A turbopump empties our coating chamber through one horizontal neck at the rear. The part wanted is the duct between the chamber's wall and the flange to which the main valve is clamped.

Counted from the chamber's upright axis, which the duct's axis meets at a right angle, the flange's socket has its bottom at 300.1. It is Ø159.8, and the flange's clear bore is 150. The chamber's wall is 2.5 mm thick, Ø315 inside, with a Ø159.3 hole for a duct of exactly Ø159: raw tube strays by up to 0.8 mm, so the duct is measured first and the hole milled 0.3 mm over it. Both joints are welded, and the duct may not stand out into the chamber.

Valve and turbopump, about 26 kg by estimate, hang 450 mm from the chamber's axis. Hangers steady them later, but during assembly the duct bears them alone. In use it has air outside and down to 1.3e-6 mbar inside, and is baked at 120 °C.

Pumping speed is precious, so don't narrow the way. 40 machines a year, one duct each.

The duct is a 159 mm tube with a 2.5 mm wall. Its bore of 154 mm is wider than the flange's 150, so the tube is never the narrowest place on the way to the pump.

The hardest moment comes in assembly, when valve and pump hang from it: 26 x 9.81 = 255 N at 450 - 160 = 290 mm from the chamber's wall, or 74 N m. The tube's section is about π x 78² x 2.5 = 48,000 mm³, which gives 1.5 MPa. Air adds 0.101 x 79.5 / 2.5 = 3.2 MPa round the wall. So strength would allow less, but 2.5 mm equals the chamber's wall and makes an even weld.

One end is square for the socket. The other is cut to the chamber's Ø315 bore and ends flush inside, which makes the tube 142.6 mm long at top and bottom and 164 mm at the sides.

Stock 304 tube is sawn, and the curve is milled. Electropolishing leaves less surface to hold gas.

The part in build123d (millimetres):

```python
"""Neck tube. z = 0 is its square end, at the bottom of the flange's socket; the chamber's upright axis runs along y at z = -300.1."""

from build123d import *

RING_WEB = 3.9
ISO_T = 12
ISO_TUBE = 159
ISO_REACH = 138
SOCKET = 4
SHELL_D = 320
WALL = 2.5
SHELL_BORE = SHELL_D - 2 * WALL
VALVE_OFF = 450
NECK_FACE = VALVE_OFF - ISO_REACH - RING_WEB
NECK_REACH = NECK_FACE - ISO_T + SOCKET
UP = (0, 0, 1)
RIGHT = (1, 0, 0)
BACK = (0, 1, 0)
CUT = Mode.SUBTRACT
ON_FLOOR = (Align.CENTER, Align.CENTER, Align.MIN)


def at(point, z=UP, x=None):
    """A place: its origin, the way of its z and, if it matters, of its x."""
    return Plane(origin=point, z_dir=z, x_dir=x or (BACK if abs(Vector(z).normalized().X) > 0.999 else RIGHT if abs(Vector(z).X) < 1e-6 else None)).location


def rod(d, start, end, mode=Mode.ADD):
    way = Vector(end) - Vector(start)
    with Locations(at(start, way)):
        Cylinder(d / 2, way.length, align=ON_FLOOR, mode=mode)


def disc(d, z0, z1, mode=Mode.ADD):
    rod(d, (0, 0, min(z0, z1)), (0, 0, max(z0, z1)), mode)


def bore(d, z0, z1):
    disc(d, z0, z1, CUT)


d = ISO_TUBE
reach = NECK_REACH
saddle = SHELL_BORE

with BuildPart() as port:
    disc(d, -reach, 0)
    bore(d - 2 * WALL, -reach, 0)
    rod(saddle, (0, -d, -reach), (0, d, -reach), CUT)

result = port.part
```
